- Holds a lead and its rubber seal on the sloping seat of an encoder housing.
- Seat: flat, 24 mm wide and about 14 mm long, with 1.75 mm pilot holes 7.4 mm each side of the lead, 5.9 mm deep, for 2.2 x 8 tapping screws.
- Rubber seal: a flat 0.8 mm thick with a raised bead below, 4 mm holes round the screws, and a sleeve of 8.6 mm that stands up round the 7 mm lead.
- The bead pushes back with up to 50 N when the flat lies at its free thickness. It must not be squeezed further, however hard the screws are driven.
- The sleeve should grip the lead.
- Dust, splashes and a warm housing.
- Make 100,000 a year.

How far the seal is squeezed must not depend on the screwdriver. Two posts, 3.8 mm across and 0.8 mm high, pass through the seal's holes and land on the seat, so the plate always stops at the seal's free thickness. The screws run through the posts and load them straight down.

The plate is 22.6 x 14 mm and 2 mm thick, which leaves the screws 5.2 mm of bite in their 5.9 mm holes. Its middle hole is 8.3 mm, 0.3 mm under the sleeve, and squeezes the rubber onto the lead.

Between that hole and each screw hole remain necks about 2 mm wide, the narrowest material beside the lead. Glass-filled PBT keeps them stiff. It is moulded with the parting at the underside and all three holes formed by pins. The upper edges are rounded.

The model, in build123d:

```python
"""Lead clamp."""

from build123d import *

TAPPING_CLEAR = 2.4
CLAMP_WIDE, CLAMP_LONG, CLAMP_THICK, CLAMP_SCREW_X = 22.6, 14, 2, 7.4
SLEEVE_D = 8.6
SEAL_GAP = 0.8
CLAMP_POST_D = 3.8
DOWN = (Align.CENTER, Align.CENTER, Align.MAX)

with BuildPart() as clamp:
    with BuildSketch():
        RectangleRounded(CLAMP_WIDE, CLAMP_LONG, 1)
    extrude(amount=CLAMP_THICK, taper=1)
    fillet(clamp.faces().sort_by(Axis.Z)[-1].edges(), 0.5)
    Hole(SLEEVE_D / 2 - 0.15)  # squeezes the grommet's sleeve onto the lead
    with GridLocations(2 * CLAMP_SCREW_X, 0, 2, 1):
        Cylinder(CLAMP_POST_D / 2, SEAL_GAP, align=DOWN)  # sets the seal's squeeze
        Hole(TAPPING_CLEAR / 2)

result = clamp.part
```
